Side wall for the housing of a moving slide; a servo motor and a belt drive sit behind it.

- Coordinates: x from the front face of the slide's plate, forwards; z from the underside of its shelf.
- The slide's plate is 15 mm thick, behind x = 0. Two M4 threads in its edge face the wall at (-7.5, 35) and (-7.5, 210) mm.
- A bent sheet forms the front and top of the housing and ends at this wall. Its outside runs from (268, -5) up to (268, 365) and back to (-15, 365) mm.
- The motor stands at x = 52 mm, from z = 134 to 254 mm, and the belt runs at z = 106 mm. Their warmth has to escape.
- Dust falls from above.
- The wall comes off together with the front.
- Yearly need: 60.

The front sheet and the slide's plate leave a plain rectangle to close, 283 × 370 mm. I make it from 1.5 mm DC01, flat, so it can be welded to the edges of the front sheet and lifted off with it.

Its rear strip overlaps the 15 mm edge of the slide's plate. Two 4.5 mm holes there take the M4 screws. The welded sheet holds the front and top edges, so two are enough.

For the warm air I use four louvres, each 90 mm long and 45 mm apart, from z = 52 to 207 mm. That is beside the belt and the lower part of the motor. They are pressed outwards by 8 mm and open downwards, so falling dust slides over them.

A turret press cuts the outline and holes and forms the louvres in one clamping. The flat wall needs no bending.

The model, in CadQuery:

```python
"""Slide cover near."""

import cadquery as cq

CLEAR = {3: 3.4, 4: 4.5, 5: 5.5, 6: 6.6, 8: 9, 10: 11}
SHEET = 1.5  # the wall's thickness
PLATE = 15
LOUVRE_L, LOUVRE_W, LOUVRE_H, LOUVRE_PITCH = 90, 20, 8, 45
FRONT_COVER_X, FRONT_COVER_Z = (-15, 268), (-5, 365)
FRONT_COVER_SCREWS = [(-PLATE / 2, 35), (-PLATE / 2, 210)]
FRONT_LOUVRES = [(75, 62 + k * LOUVRE_PITCH) for k in range(4)]


def louvres(sheet, spots, side):
    """Hoods pressed out of a sheet whose inner face is y = 0, open downward."""
    end, edge, crest = LOUVRE_L / 2, LOUVRE_W / 2, side * LOUVRE_H
    plan = (
        cq.Workplane("XY")
        .polyline([(-end, 0), (end, 0), (end - LOUVRE_H, crest), (LOUVRE_H - end, crest)])
        .close()
        .extrude(edge, both=True)
    )
    hood = (
        cq.Workplane("YZ")
        .polyline([(0, -edge), (crest, -edge), (0, edge)])
        .close()
        .extrude(end, both=True)
        .intersect(plan)
    )
    for x, z in spots:
        sheet = sheet.union(hood.translate((x, side * SHEET, z)))
    for x, z in spots:
        sheet = sheet.cut(hood.translate((x, 0, z)))
    return sheet


side = -1

cheek = (
    cq.Workplane("XZ")
    .moveTo(sum(FRONT_COVER_X) / 2, sum(FRONT_COVER_Z) / 2)
    .rect(FRONT_COVER_X[1] - FRONT_COVER_X[0], FRONT_COVER_Z[1] - FRONT_COVER_Z[0])
    .extrude(SHEET)
    .pushPoints(FRONT_COVER_SCREWS)
    .circle(CLEAR[4] / 2)
    .cutBlind(SHEET)
)
cheek = louvres(cheek, FRONT_LOUVRES, side)

result = cheek
```
